A floor robot finds stair edges by infrared light. Each sensor needs a window that keeps dust out. Origin: midway between emitter and receiver, which lie along x; z is height above the floor.

- Sits on a panel at z 20, in an opening 21.4 x 10 mm with 2.2 mm corners. Must not reach below z 9.5.
- At one site a wall stands 5.1 mm from the x axis.
- The sensor board, x -14 to 18 and 10 mm wide, lies on top at z 21.2. One 2.2 mm screw at x 14.5 holds both.
- Four solder joints, 2 mm apart across the board, stand out below it at x -11.8.
- An opaque holder, 14 x 7 mm at the board and narrowing downward by 1 degree a side, hangs from the board to z 11.2. Its dividing wall, 1.2 x 5.4 mm, goes on to z 10.
- The window must not lead light from emitter to receiver.
- Damp dust, occasional wiping.
- 90,000 a year.

The window must pass infrared, survive wiping and carry a screw, so it is moulded in polycarbonate. It is a small open box under a flange.

The flange copies the board's outline, 32 x 10 mm and 1.2 mm thick, so one screw through a 2.4 mm hole clamps board and lens together. A slot, 2 x 7.8 mm, makes room for the solder joints.

The box is 21 x 9.6 mm, which leaves 0.2 mm all round in the opening. It ends at z 10, so its face lies 0.5 mm inside the limit and is spared from scraping. Walls and window are 1.2 mm thick, with 1 degree of draft.

A one-piece window would carry light sideways inside itself. A slot of 1.4 x 5.6 mm therefore goes right through its middle, and the holder's dividing wall fills it and blocks the direct path. But 1.8 mm of window is left at each end of the slot, and light thrown back by the box's long sides would get round there: bare polycarbonate throws back all that strikes a side from within at more than 39 degrees from square. These two sides are therefore blackened on the outside after moulding, as the edges of lenses are. With an ink of index 1.5 against the plastic's 1.58, about 1% comes back at 60 degrees. The ink is coloured with carbon black, since many black dyes pass infrared, and is of a kind made for polycarbonate, which harsh solvents craze. It is some 0.02 mm thick, so the box still fits its opening, and it stays off the window's face.

Light that strikes the sides at a flatter angle still comes back more strongly. The need is thus not wholly met: the signal level that counts as a stair edge must be set above what the receiver reads with no floor below it.

CAD program (CadQuery, mm):

```python
"""Cliff lens."""

import cadquery as cq

DRAFT = 1.0
PLAY = 0.2
SMALL_CLEAR = 2.4
FLOOR_TOP = 20
SENSOR_X = (-14, 18)
SENSOR_W = 10
SENSOR_SCREW = 14.5
SENSOR_WIRES = -11.8
LENS, LENS_T, LENS_Z = (21, 9.6), 1.2, 10
SEPTUM = (1.2, 5.4)


def drafted(length, width, r, z0, z1):
    """A rounded rectangle at z0, extruded to z1 and narrowing on the way by DRAFT."""
    sketch = cq.Sketch().rect(length, width).vertices().fillet(r)
    return cq.Workplane("XY", origin=(0, 0, z0)).placeSketch(sketch).extrude(z1 - z0, taper=DRAFT)


flange = (
    cq.Workplane("XY", origin=(sum(SENSOR_X) / 2, 0, FLOOR_TOP))
    .rect(SENSOR_X[1] - SENSOR_X[0], SENSOR_W)
    .extrude(LENS_T)
    .edges("|Z")
    .fillet(1)
)
screw = cq.Workplane("XY", origin=(SENSOR_SCREW, 0, FLOOR_TOP)).circle(SMALL_CLEAR / 2).extrude(LENS_T)
septum = cq.Workplane("XY", origin=(0, 0, LENS_Z)).rect(SEPTUM[0] + PLAY, SEPTUM[1] + PLAY).extrude(LENS_T)
wires = cq.Workplane("XY", origin=(SENSOR_WIRES, 0, FLOOR_TOP)).rect(2, 7.8).extrude(LENS_T)

lens = (
    flange.cut(screw)
    .union(drafted(*LENS, 2, FLOOR_TOP, LENS_Z))  # its long sides are blackened on the outside after moulding
    .cut(drafted(LENS[0] - 2 * LENS_T, LENS[1] - 2 * LENS_T, 0.8, FLOOR_TOP + LENS_T, LENS_Z + LENS_T))
    .cut(septum)  # for the holder's dividing wall; 1.8 mm of window is left at each end
    .cut(wires)  # room for the wires' solder
)

result = lens
```
